- Closes the rear end of a rover's body and carries its cooling fan. One needed a year.
- Datum: y from the centre plane, h above ground, in mm.
- It fits between two side frames whose inner faces are at y = ±218.5, from h = 400 up to the underside of the deck at 528.
- Behind it, two 20 mm slotted bars run across at h = 415 and 518. They take M5 nuts anywhere along their length. The belly's upturned edge, 2 mm thick, lies between the panel and the lower bar, up to h = 427. It has 5.5 mm holes for the panel's screws at y = ±150, h = 415.
- Fan: 60 x 60 x 15 mm, M4 threads on a 50 mm square, 56 mm throat, 26 mm hub. It hangs on the panel's inner side, clear of the bars.
- Fingers must not reach the blades from outside.
- Outdoors, in dust and light rain; it comes off for service.

A flat plate is enough, because the bars behind it give the stiffness: 2 mm 5052-H32, laser-cut and powder-coated. It is 436.5 x 128 mm, which leaves 0.25 mm to each side frame. Four M5 screws at y = ±150 hold it, two on each bar.

The bars leave 83 mm of free height between them, so the fan's centre goes midway, at h = 466. The air passes six upright slots cut straight into the panel. They are 4 mm wide, with 4 mm bars between them. The blades can start right behind the 2 mm panel, and for slots of this width ISO 13857 asks for just 2 mm between the opening and the hazard. Slots of 5 mm would stop a finger but not its tip: they need 10 mm, which is 8 mm more than the panel gives. Their lengths of 54, 48 and 36 mm roughly follow the round throat. Together they open about 1,080 mm². About a quarter of that faces the hub, which leaves about two fifths of the ring between hub and throat open. At 5 mm wide they would open about half of it.

The slots have no filter or hood, so some dust and spray can get in; that needs a test.

The model, in CadQuery:

```python
"""Rear panel, lying on its inner face: x runs across from the centre plane and y is the height above ground."""

import cadquery as cq

SIDE_T = 1.5
SKIN = 2
TRUSS_T = 5
CLEAR = {3: 3.4, 4: 4.5, 5: 5.5, 6: 6.6, 8: 8.5}
BODY_X, BELLY_X = 350, 205  # half lengths
BELLY_H, DECK_H = 255, 528
WALL_O = 225
KNEE_H = BELLY_H + BODY_X - BELLY_X  # the belly's ends rise at 45 degrees
INNER_O = WALL_O - SIDE_T - TRUSS_T
PANEL_O = INNER_O - 0.25
BAR = 20
TOP_H = DECK_H - BAR / 2
END_H = 415
PANEL_SCREWS = (-150, 150)
FAN_H = 466
FAN_SCREW = 25


def end_panel_blank():
    blank = (
        cq.Workplane("XY")
        .center(0, (KNEE_H + DECK_H) / 2)
        .rect(2 * PANEL_O, DECK_H - KNEE_H)
        .extrude(SKIN)
        .edges("|Z")
        .fillet(2)
    )
    screws = (
        cq.Workplane("XY")
        .pushPoints([(y, h) for y in PANEL_SCREWS for h in (END_H, TOP_H)])
        .circle(CLEAR[5] / 2)
        .extrude(SKIN)
    )
    return blank.cut(screws)


panel = end_panel_blank()

for x, length in ((0.5 * 8, 54), (1.5 * 8, 48), (2.5 * 8, 36)):
    slots = (
        cq.Workplane("XY")
        .pushPoints([(-x, FAN_H), (x, FAN_H)])
        .slot2D(length, 4, 90)  # any wider, and a fingertip reaches the blades
        .extrude(SKIN)
    )
    panel = panel.cut(slots)

fan_screws = (
    cq.Workplane("XY", origin=(0, FAN_H, 0))
    .rarray(2 * FAN_SCREW, 2 * FAN_SCREW, 2, 2)
    .circle(CLEAR[4] / 2)
    .extrude(SKIN)
)
panel = panel.cut(fan_screws)

result = panel
```
